The sensor head of a search robot is a box 136 × 92 mm with an open front. Close that front.

From the middle of the opening, four posts with M3 threads stand at (±60, ±38), 0.5 mm proud of the box's edge. Four round noses point outward and end 2.5 mm beyond the posts: a colour camera, 16 mm, at (0, 24); a thermal camera, 12 mm, at (38, 24); a lamp, 22 mm, at (-38, 24); and a gas sensor with microphone, 8 mm, at (-38, -18). Lens tips should not be the first thing to hit a wall. A thin metal frame, open over 112 × 78 mm, will be screwed on top. All the robot's screws go in with medium thread locker.

Light from the lamp must not spoil the picture. Dust and knocks; two a year.

The noses end 2.5 mm beyond the posts, so a 3 mm sheet puts them 0.5 mm below its surface. The face then meets a wall before the lenses do.

Black acrylic suits this. It is laser-cut in one step, with clean edges and no paint, and it does not lead the lamp's light through the sheet to the camera.

Every sensor gets its own hole, 1 mm larger than its nose: 17, 13, 23 and 9 mm. A closed window would be simpler to seal, but acrylic blocks thermal radiation, and the gas sensor needs air. The 0.5 mm gaps round the noses and at the box's edge let some dust in.

The sheet covers the whole box, 136 × 92 mm, with 3 mm corners. Its four 3.4 mm screw holes lie 8 mm from the edges, so the brittle sheet does not crack there, and the metal frame spreads the pressure of the screw heads. That holds only without liquid thread locker: it can creep from the posts' threads into these holes, and it cracks acrylic, above all at laser-cut edges. So these four screws are an exception to the robot's rule: they go in without it, and a dry nylon patch on their threads keeps them from working loose. The patch wears each time a screw comes out, so screws that have begun to turn easily are replaced. A note in the program says why, but the fitter sees only the sheet and the screws, so the assembly instructions must also say to keep thread locker away.

The model, in build123d:

```python
"""Head face."""

from functools import cache
from build123d import *

HEAD = (136, 92, 46)
FACE_T = 3
HEAD_POSTS = [(x, y) for x in (-60, 60) for y in (-38, 38)]
HEAD_SENSORS = {"Head camera": ((0, 24), (34, 34, 32), 16), "Thermal camera": ((38, 24), (26, 26, 36), 12),
                "Head lamp": ((-38, 24), (28, 28, 38), 22), "Gas sensor": ((-38, -18), (30, 36, 24), 8)}  # place, body, window
CLEARANCE = {3: 3.4, 4: 4.5, 5: 5.5, 6: 6.6, 8: 9}  # ISO 273


def pierce(points, diameter):
    """Round holes in the open sketch."""
    with Locations(*points):
        Circle(diameter / 2, mode=Mode.SUBTRACT)


@cache
def make_head_face():
    """Its four screws have a dry nylon patch: liquid thread locker cracks acrylic."""
    with BuildPart() as face:
        with BuildSketch():
            RectangleRounded(*HEAD[:2], 3)
            pierce(HEAD_POSTS, CLEARANCE[3])
            for place, _, window in HEAD_SENSORS.values():
                pierce([place], window + 1)
        extrude(amount=FACE_T)
    return face.part


result = make_head_face()
```
